This is the front half of a small servo motor's body, 12,000 a year, which bolts to a machine by a 40 mm square flange with a 30 h7 pilot 2.5 mm high and four M4 screws on a 46 mm circle, put in from behind. Measured back from the flange face, it holds a 22 × 7 mm bearing from 0.5 mm with a DIN 472 circlip in front, coil ends up to 34 mm across from 9 mm, a stator 36.06 mm across from 15.5 to 34.5 mm, and a bearing plate 37.04 mm across from 43.5 mm. At 48.5 mm a rear housing meets it, with M2.5 screws at (17.3, 11) and (−11, −17.3) from the axis and a 2 mm spring pin at (−11, 17.3), 3.5 mm deep. It takes 30 N across the shaft 12.5 mm in front of the flange, 0.6 N·m, and about 50 W of heat.

The housing has to lead heat to the flange and hold several bores in line, so it is die-cast in A380 and turned from both ends. The stator bore is 36 H7: 0.06 mm smaller than the stator, which is shrunk in warm. The plate's bore is 37 H7 for a press fit. Beside the stator the wall is 2 mm at the flats.

The flange's ears are 4 mm thick. Behind each, a relief with a 7 mm corner radius makes room for an M4 head, and a channel along each edge of the body lets the key reach it. Reliefs and channels have 2° of draft and open outward, so slides can form them.

Solid metal round the bearing would be much thicker than the walls. A cast groove between 13.3 and 16.3 mm radius, reaching to 3.5 mm behind the flange face, leaves about 2.6 mm round the bearing. The M2.5 threads are blind, 6 mm deep.

The part in build123d (millimetres):

```python
"""Front housing."""

import functools
import math
from build123d import *

FRAME = 40
HALF = FRAME / 2
FRONT_LENGTH = 48.5
EAR_T, EAR_R = 4, 0.8
PILOT_D, PILOT_H = 30, 2.5
BOLT_CIRCLE, BOLT_HOLE = 46, 4.3
CHANNEL_AT, CHANNEL_R = 13.3, 3  # key channel along each edge: its walls from the axis, its corner
RELIEF_AT, RELIEF_R, RELIEF_END = 11.3, 7, 15.7  # room for a mounting screw's head
FLARE = 2  # draft of channels and reliefs
EDGE_R = 0.5
LEAD_IN = 0.3
FRONT_BEARING = (8, 22, 7, 12.5)  # 608: bore, outside, width, inner ring
X_FRONT_BEARING = 0.5
SHOULDER_D, X_WINDING_ROOM, WINDING_ROOM_D = 19.4, 9, 34
CORED_RING, X_CORED_RING = (13.3, 16.3), 3.5  # keeps the wall round the bearing even
REGISTER_D, X_PLATE = 37, 43.5
DOWEL_D = 2
DOWEL_L = 6
DOWEL_AT = (-11, 17.3)
DOWEL_OUT = 2.5
CORNER_R = 3
HOUSING_SCREWS = [(17.3, 11), (-11, -17.3)]
STATOR_D = 36
X_STACK = 15.5
BORE_CLIP = dict(groove=23, slot=1.1, t=1, lug=4.2, back=2.5, hole=2, gap=5.1)  # DIN 472 22 x 1
SCREW = {2: (0.4, 3.8, 2, 1.5, 2.3), 2.5: (0.45, 4.5, 2.5, 2, 2.8), 3: (0.5, 5.5, 3, 2.5, 3.2), 4: (0.7, 7.4, 2.4, 3.9, 4.3)}
HOUSING_THREAD = (2.5, 6, 7.2)
UP = (Align.CENTER, Align.CENTER, Align.MIN)


def polar(r, angle):
    return r * math.cos(math.radians(angle)), r * math.sin(math.radians(angle))


def slope(angle):
    return math.tan(math.radians(angle))


def profile(*points):
    """A half section (radius, z), to be revolved about z."""
    with BuildSketch(Plane.XZ) as section:
        Polygon(*points, align=None)
    return section.sketch


def tapped_hole(size, thread, drill):
    """A blind thread that goes down from z = 0, with the rest of its tap drill."""
    core = (size - SCREW[size][0]) / 2
    with BuildPart() as hole:
        revolve(profile((0, 0), (size / 2, 0), (size / 2, -thread), (core, -thread), (core, -drill), (0, -drill - core * slope(31))), Axis.Z)
    return hole.part


def drilled_hole(d, depth):
    """A blind hole that goes down from z = 0."""
    with BuildPart() as hole:
        revolve(profile((0, 0), (d / 2, 0), (d / 2, -depth), (0, -depth - d / 2 * slope(31))), Axis.Z)
    return hole.part


def corner_cut(at, radius):
    """The section of a channel in the corner between +x and +y."""
    far = HALF + 5
    out = at - (far - at) * slope(FLARE)
    with BuildSketch() as cut:
        Polygon((at, at), (far, out), (far, far), (out, far), align=None)
        fillet(cut.vertices().sort_by_distance((0, 0, 0))[0], radius)
    return cut.sketch


def frame_section(channels):
    """The square body, with a key channel in the corners at these angles and the others rounded."""
    with BuildSketch() as section:
        RectangleRounded(FRAME, FRAME, CORNER_R)
        for angle in channels:
            add(corner_cut(CHANNEL_AT, CHANNEL_R), rotation=angle - 45, mode=Mode.SUBTRACT)
        fillet([v for v in section.vertices() if max(abs(v.X), abs(v.Y)) > HALF - 0.01 and min(abs(v.X), abs(v.Y)) < CHANNEL_AT], EDGE_R)
    return section.sketch


def screw_relief():
    """What is cut away behind one ear of the flange."""
    lean = slope(FLARE) / math.sqrt(2)
    with BuildPart() as relief:
        extrude(corner_cut(RELIEF_AT, RELIEF_R), amount=RELIEF_END + 5)
        split(bisect_by=Plane((*polar(BOLT_CIRCLE / 2, 45), EAR_T), z_dir=(lean, lean, 1)), keep=Keep.TOP)
        split(bisect_by=Plane((*polar(BOLT_CIRCLE / 2, 45), RELIEF_END), z_dir=(-lean, -lean, 1)), keep=Keep.BOTTOM)
        for end, radius in ((0, 0.7), (-1, 2)):
            fillet([e for e in relief.faces().sort_by(Axis.Z)[end].edges() if max(e.center().X, e.center().Y) < HALF + 4], radius)
    return relief.part


@functools.cache
def front_body():
    """The outside of the front housing, behind the flange face."""
    with BuildPart() as body:
        extrude(frame_section((45, 135, 225, 315)), amount=FRONT_LENGTH)
        with BuildSketch():
            RectangleRounded(FRAME, FRAME, EAR_R)
        extrude(amount=2 * EAR_T)
        relief = screw_relief()
        with PolarLocations(0, 4):
            add(relief, mode=Mode.SUBTRACT)
    return body.part


def front_bore():
    """The turned bore of the front housing, (radius, z) from the pilot's face to the rear."""
    seat, groove = FRONT_BEARING[1] / 2, BORE_CLIP["groove"] / 2
    slot, shoulder = X_FRONT_BEARING - BORE_CLIP["slot"], X_FRONT_BEARING + FRONT_BEARING[2]
    room, stator, register = WINDING_ROOM_D / 2, STATOR_D / 2, REGISTER_D / 2
    return [(seat + LEAD_IN, -PILOT_H), (seat, LEAD_IN - PILOT_H), (seat, slot), (groove, slot), (groove, X_FRONT_BEARING), (seat, X_FRONT_BEARING),
            (seat, shoulder), (SHOULDER_D / 2, shoulder), (SHOULDER_D / 2, X_WINDING_ROOM), (room - LEAD_IN, X_WINDING_ROOM), (room, X_WINDING_ROOM + LEAD_IN),
            (room, X_STACK), (stator, X_STACK), (stator, X_PLATE - 0.5), (stator + 0.15, X_PLATE), (register, X_PLATE),
            (register, FRONT_LENGTH - 0.8), (register + LEAD_IN, FRONT_LENGTH)]


def cored_ring():
    """The groove that is cast behind the flange, between the bearing's hub and the outer wall."""
    (inner, outer), top = CORED_RING, X_WINDING_ROOM + 1
    lean = (top - X_CORED_RING) * slope(4)
    with BuildPart() as ring:
        with BuildSketch(Plane.XZ) as section:
            Polygon((inner, top), (inner + lean, X_CORED_RING), (outer - lean, X_CORED_RING), (outer, top), align=None)
            fillet(section.vertices().group_by(Axis.Y)[0], 0.9)
        revolve(axis=Axis.Z)
    return ring.part


ring, dowel_hole = cored_ring(), drilled_hole(DOWEL_D, DOWEL_L - DOWEL_OUT)
with BuildPart() as housing:
    add(front_body())
    add(ring, mode=Mode.SUBTRACT)
    revolve(profile((0, 0), (PILOT_D / 2, 0), (PILOT_D / 2, LEAD_IN - PILOT_H), (PILOT_D / 2 - LEAD_IN, -PILOT_H), (0, -PILOT_H)), Axis.Z)
    revolve(profile((0, -PILOT_H), *front_bore(), (0, FRONT_LENGTH)), Axis.Z, mode=Mode.SUBTRACT)
    with PolarLocations(BOLT_CIRCLE / 2, 4, start_angle=45):
        Cylinder(BOLT_HOLE / 2, EAR_T + 1, align=UP, mode=Mode.SUBTRACT)
    thread = tapped_hole(*HOUSING_THREAD)
    with Locations(*[(x, y, FRONT_LENGTH) for x, y in HOUSING_SCREWS]):
        add(thread, mode=Mode.SUBTRACT)
    with Locations((*DOWEL_AT, FRONT_LENGTH)):
        add(dowel_hole, mode=Mode.SUBTRACT)

result = housing.part
```
